Design the closure for the rear end of a small air valve. Behind it, supply air and a spring push the valve's spool home.

- The valve body's end face is 29 mm wide and 40 mm high. The 12 mm spool bore is on the centre line, 4 mm above the middle.
- Two M3 threads, 7 mm deep, lie at (−9.5, 15) and (9.5, −15) mm from the middle, seen from behind.
- An O-ring 12 x 2 seals round the bore, against up to 8 bar from inside.
- At full stroke the spool's end is flush with the body's face. It must not strike the cover, and air must still reach all of it.
- The spring, 6.2 mm across, seats 0.5 mm behind that face and presses with up to 1.9 N/mm × 13 mm = 25 N.
- The body's left side is bolted flat to an actuator, so nothing may project there.
- The plant room is hosed down.
- 5,000 are needed a year.

Air on the sealed 16 mm circle gives 0.8 × 201 = 161 N, and the spring brings that to 186 N. A 5 mm plate of PA6-GF30 is enough. Taken across the 35.5 mm between the screws, the moment is 186 × 35.5 / 4 = 1,650 N mm. On a section 33 mm wide and only 3.45 mm thick, as under the seal groove, that is about 25 MPa.

The plate is injection moulded and parted at its seating face. The groove and spring seat then come from one side, the screw recesses from the other, and no slide is needed. The edges taper inward by 1°, so the plate is widest at the seating face. Its 3.4 mm holes let it shift 0.2 mm on the M3 screws, and if it turns as well, a corner comes out 0.24 mm. At the body's full 29 mm it could stand out that far toward the actuator and keep the valve from lying flat. The plate is therefore 28 mm wide, 0.5 mm less on each side, which leaves about 0.25 mm for flash and tolerances.

The groove is 1.55 deep and squeezes the 2 mm cord by 22%. Its outer wall is 16 mm across, the ring's own size, so pressure finds the ring already backed. Inside it the face is sunk 0.5 mm, which seats the spring and keeps an air gap behind the spool.

The screw heads sink 2 mm, with 3 mm of plastic under them.

The model, in build123d:

```python
"""Rear cover."""

from build123d import *

BLOCK_W = 29
BLOCK_H = 40
BLOCK_R = 1
REAR_T = 5
REAR_W = BLOCK_W - 1  # stays clear of the actuator, however it sits on its screws
COVER_SCREWS = [(9.5, 15), (-9.5, -15)]
SPOOL_Z = 4
SPOOL_BORE = 12
REAR_GROOVE = (11, 16, 1.55)
REAR_ROOM = 0.5
END_SCREWS = [COVER_SCREWS, [(-u, v) for u, v in COVER_SCREWS]]
UP, DOWN = (Align.CENTER, Align.CENTER, Align.MIN), (Align.CENTER, Align.CENTER, Align.MAX)
CUT = Mode.SUBTRACT


def on(plane, points, lift=0):
    """Places on a face."""
    return [plane.location * Pos(u, v, lift) for u, v in points]


def bore(d, depth):
    Cylinder(d / 2, depth, align=DOWN, mode=CUT)


def ring(inner, outer, length):
    with BuildPart() as p:
        Cylinder(outer / 2, length, align=UP)
        Hole(inner / 2)
    return p.part


with BuildPart() as p:
    with BuildSketch():
        RectangleRounded(REAR_W, BLOCK_H, BLOCK_R)
    extrude(amount=REAR_T, taper=1)
    fillet(p.edges().group_by(Axis.Z)[-1], 0.6)
    with Locations((0, SPOOL_Z)):  # groove for the seal, round the spring's seat
        add(ring(*REAR_GROOVE), mode=CUT)
        Cylinder(SPOOL_BORE / 2, REAR_ROOM, align=UP, mode=CUT)
    with Locations(on(Plane.XY, END_SCREWS[1], REAR_T)):
        Hole(1.7)
        bore(6.2, 2)

result = p.part
```
